This shaft takes the drive for a robot's tool roll along the forearm, inside a hollow shaft, to an 80:1 gearbox at the wrist. From its rear end, a ball bearing of 10 mm bore supports it at 3 mm, a bronze bush in the hollow shaft at 394 mm and a needle bearing without an inner ring at 728 mm; a spur wheel and a bevel gear, both of 10 mm bore, are fixed by 3 mm spring pins at 13 and 738.5 mm, and the bevel gear's face, which the shaft may not pass, is at 747 mm. The spur wheel is pushed on from the rear, and an O-ring in its bore, at 18.5 mm, keeps gear oil from creeping along the shaft. The shaft turns at 3,000 rpm with up to 0.9 N m, and the build is 200 a year.

All the bores are 10 mm, and needles run straight on the surface, so it has to be hard, round and straight. Shafting of 10 h6 is sold hardened and ground just so. Cutting it to length beats turning, hardening and straightening a slender bar.

The length is 746.5 mm, half a millimetre short of the gear's face. The longest free span is 391 mm, where a 10 mm steel bar on firm supports whirls at about 7,900 rpm. The hollow shaft that holds the bush gives a little and lowers this, but 3,000 leaves room for it.

Twist is harmless: 0.9 N m over 725 mm turns the shaft by about 0.5°, and the gearbox divides that by 80.

There are no steps or grooves. Two 3 mm cross holes take the pins and are drilled with carbide because of the hard skin. The wheel's O-ring has to cross the rear hole to reach its place, and sharp edges would nick it and let oil through, so both mouths of that hole get a polished radius of 0.5 mm. The rounding ends at 15 mm, so the ring at 18.5 mm still seals on plain shaft. The ends get 0.4 mm chamfers, so the bearings slide on unharmed.

The model, in build123d:

```python
"""Inner shaft."""

from collections import namedtuple
from build123d import *

FORE_L = 800  # axis 3 to the wrist centre, along axis 4
WAY = {"+X": (1, 0, 0), "-X": (-1, 0, 0), "+Y": (0, 1, 0), "-Y": (0, -1, 0), "+Z": (0, 0, 1), "-Z": (0, 0, -1)}
FACING = {"+X": Rot(0, 90, 0), "-X": Rot(0, -90, 0), "+Y": Rot(-90, 0, 0), "-Y": Rot(90, 0, 0), "+Z": Rot(0, 0, 0), "-Z": Rot(180, 0, 0)}  # turns a piece's z that way
PITCH = {3: 0.5, 4: 0.7, 5: 0.8, 6: 1, 8: 1.25, 10: 1.5, 12: 1.75, 16: 2}
LEAD_IN = 0.5  # usual chamfer on turned edges and bores; the ends of this shaft get 0.4
DOWEL_FLOAT = 1  # where a pilot or another dowel already locates the next piece, it stands in a slot, and may lie this much nearer to that or further
Holes = namedtuple("Holes", "name kind d depth way places pitch along", defaults=[None, None])  # kind: drill, tap, tap through, ream, seat (H7), recess or slot; way: where their mouths look; along: how a slot runs


def at(point, way="+Z", turn=0):
    return Pos(*point) * FACING[way] * Rot(0, 0, turn)


def stepped(start, *steps, inside=False, edge=LEAD_IN):
    """A turned outline (r, z) from start through (diameter, end) steps, with a lead-in on every edge that stands out."""
    points, way = [], -1 if inside else 1
    for k, (d, end) in enumerate(steps):
        falls = [min(edge, way * (d - steps[n][0]) / 2 - 0.2) if 0 <= n < len(steps) else edge for n in (k - 1, k + 1)]
        points += [(d / 2 - way * falls[0], start), (d / 2, start + falls[0])] if falls[0] > 0 else [(d / 2, start)]
        points += [(d / 2, end - falls[1]), (d / 2 - way * falls[1], end)] if falls[1] > 0 else [(d / 2, end)]
        start = end
    return points


def turned(outside, inside=None, rounds=0):
    """The solid between two outlines (r, z) about z; rounds blends the corners of a cast outline."""
    with BuildPart() as piece:
        with BuildSketch(Plane.XZ) as profile:
            Polygon(*outside, *(inside or [(0, outside[0][1]), (0, outside[-1][1])])[::-1], align=None)
            if rounds:
                fillet([v for v in profile.vertices() if v.X > 0.1 and outside[0][1] + 0.1 < v.Y < outside[-1][1] - 0.1], rounds)
        revolve(axis=Axis.Z)
    return piece.part


def hole_outline(holes):
    """Radius against depth. A blind thread ends in a core hole three pitches deeper."""
    r, pitch = holes.d / 2, holes.pitch or PITCH.get(holes.d)
    mouth = [(r, 0)] if holes.kind not in ("seat", "ream") else [(r, -LEAD_IN), (r + LEAD_IN, 0)]
    core = [(r - pitch / 2, -holes.depth - 3 * pitch), (r - pitch / 2, -holes.depth)] if holes.kind == "tap" else []
    return core + [(r, -holes.depth)] + mouth


def slot_plane(slot):
    return Plane(slot.places[0], x_dir=slot.along, z_dir=WAY[slot.way])


def slot_room(slot):
    with BuildPart() as room:
        for width, depth, taper in ((slot.d, slot.depth, 0), (slot.d + 2 * LEAD_IN, 2 * LEAD_IN, 45)):  # the slot and its lead-in
            with BuildSketch(slot_plane(slot)):
                SlotCenterToCenter(2 * DOWEL_FLOAT, width)
            extrude(amount=-depth, taper=taper)
    return room.part


def cut_holes(table):
    for holes in table:
        if holes.kind == "slot":
            add(slot_room(holes), mode=Mode.SUBTRACT)
        else:
            cutter = turned(hole_outline(holes))
            add([at(p, holes.way) * cutter for p in holes.places], mode=Mode.SUBTRACT)


Mitre = namedtuple("Mitre", "name module teeth face bore hub front back fix end")  # the last four are measured from the apex: faces, set screw or pin, end of the hub
SMALL_MITRE = Mitre("mitre gear m1, 24 teeth, hardened, bore 10", 1, 24, 5, 10, 16, 9.5, 14, 18, 22)
PIN_D = 3
INNER_BEARING_X = 42
FAN_X = {6: 60, 5: 73, 4: 88}  # where each wheel's teeth begin
INNER_D = 10
FLOAT = 1.5  # this shaft and the hollow one round it are located at the wrist; their rear ends may lie this far each way in their bearings, for tolerances and warmth
WHEEL_6_HUB = 7
INNER_X = INNER_BEARING_X + FLOAT
INNER_L = FORE_L - SMALL_MITRE.front - 0.5 - INNER_X
INNER_OUTSIDE = stepped(0, (INNER_D, INNER_L), edge=0.4)
INNER_PINS = [FAN_X[6] - WHEEL_6_HUB / 2 - INNER_X, FORE_L - SMALL_MITRE.fix - INNER_X]
INNER_HOLES = [Holes("spring pins", "drill", PIN_D, INNER_D + 2, "+X", [(INNER_D / 2 + 1, 0, z) for z in INNER_PINS])]  # the drill runs 1 past each side, which leaves clean edges
PIN_MOUTH_R = 0.5  # polished, on both mouths of the rear hole, which the wheel's O-ring has to cross

with BuildPart() as shaft:
    add(Rot(0, 0, 90) * turned(INNER_OUTSIDE))  # the seam of its surface lies clear of the holes
    cut_holes(INNER_HOLES)
    fillet([e for e in shaft.edges() if abs(e.center().Z - INNER_PINS[0]) < PIN_D and abs(e.center().X) > PIN_D], PIN_MOUTH_R)

result = shaft.part
```
